Four brackets hold a cargo drone's two landing skids out from its parcel box. Datum: the outer face of the box's wall, level with the box's underside; x outward, y up.

At the wall, two M3 screws come from inside at y = 13 and 21.5, on the bracket's middle line, and reach 9.5 mm into it. Behind the wall they pass through the end of a floor beam, 10 mm wide and up to y = 26. At the other end the skid's clamp, 10 mm wide with a flat top at y = 0, hangs under the bracket with its axis at x = 66. An M4 x 12 screw enters it from above.

In a hard landing each bracket takes about 500 N upward at the skid. It will meet dust and grit. We need 800 a year.

This is a short cantilever, so its depth should follow the bending: 26 mm at the wall, falling to 7 mm at the tip. The underside stays flat for the clamp.

The landing moment is 500 N x 66 mm = 33 N m. It turns the bracket about its top edge and loads mainly the lower screw, 13 mm below that edge, with about 2.3 kN. So I use the beam's full 26 mm of height and cut the M3 threads 11 mm deep.

The width is 10 mm, like the beam and the clamp. Three small holes, 4, 2.5 and 4 mm, run down through the arm at x = 22, 32 and 42. The outer one is the weakest place: 12 N m on a section 6 mm wide net and 14.1 deep gives 60 MPa, well within 6061-T6.

At the tip a 4.5 mm hole takes the M4 screw, which still enters the clamp by 5 mm, and the end is rounded to 5 mm radius. The outline is milled from 10 mm flat bar, tumbled and left bare.

CAD program (CadQuery, mm):

```python
"""Skid bracket."""

import cadquery as cq

PITCH = {2.5: 0.45, 3: 0.5, 4: 0.7, 5: 0.8, 10: 1.5}  # ISO metric coarse; set with medium thread locker, or with a polyamide patch where they pass through plastic
CLEAR = {2.5: 2.9, 3: 3.4, 4: 4.5}  # ISO 273 medium
BOX_W = 228
SKID_Y = 180
BRACKET_T = 10
BRACKET_H = 26
BRACKET_TIP_H = 7
BRACKET_REACH, BRACKET_SCREWS, BRACKET_DEPTH, BRACKET_HOLES = SKID_Y - BOX_W / 2, (13, 21.5), 11, [(22, 4), (32, 2.5), (42, 4)]


def tapped(plane, points, size, depth):
    """Blind threads, with the tap drill's hole four pitches deeper."""
    threads = cq.Workplane(plane).pushPoints(points).circle(size / 2).extrude(depth)
    drills = cq.Workplane(plane).pushPoints(points).circle((size - PITCH[size]) / 2).extrude(depth + 4 * PITCH[size])
    return threads.union(drills)


BRACKET_OUTLINE = [(0, 0), (BRACKET_REACH + BRACKET_T / 2, 0), (BRACKET_REACH + BRACKET_T / 2, BRACKET_TIP_H), (BRACKET_REACH - 6, BRACKET_TIP_H, 10), (12, BRACKET_H, 3), (0, BRACKET_H)]


def make_skid_bracket():
    bracket = cq.Workplane("XY").polyline([c[:2] for c in BRACKET_OUTLINE]).close().extrude(BRACKET_T / 2, both=True)
    for x, y, r in (c for c in BRACKET_OUTLINE if len(c) > 2):
        bracket = bracket.edges("|Z").edges(cq.selectors.NearestToPointSelector((x, y, 0))).fillet(r)
    bracket = bracket.intersect(cq.Workplane("XZ").slot2D(2 * BRACKET_REACH + BRACKET_T, BRACKET_T).extrude(-BRACKET_H))
    bracket = bracket.cut(tapped("YZ", [(y, 0) for y in BRACKET_SCREWS], 3, BRACKET_DEPTH))
    for x, d in [*BRACKET_HOLES, (BRACKET_REACH, CLEAR[4])]:
        bracket = bracket.cut(cq.Workplane("XZ").center(x, 0).circle(d / 2).extrude(-BRACKET_H))
    return bracket


result = make_skid_bracket()
```
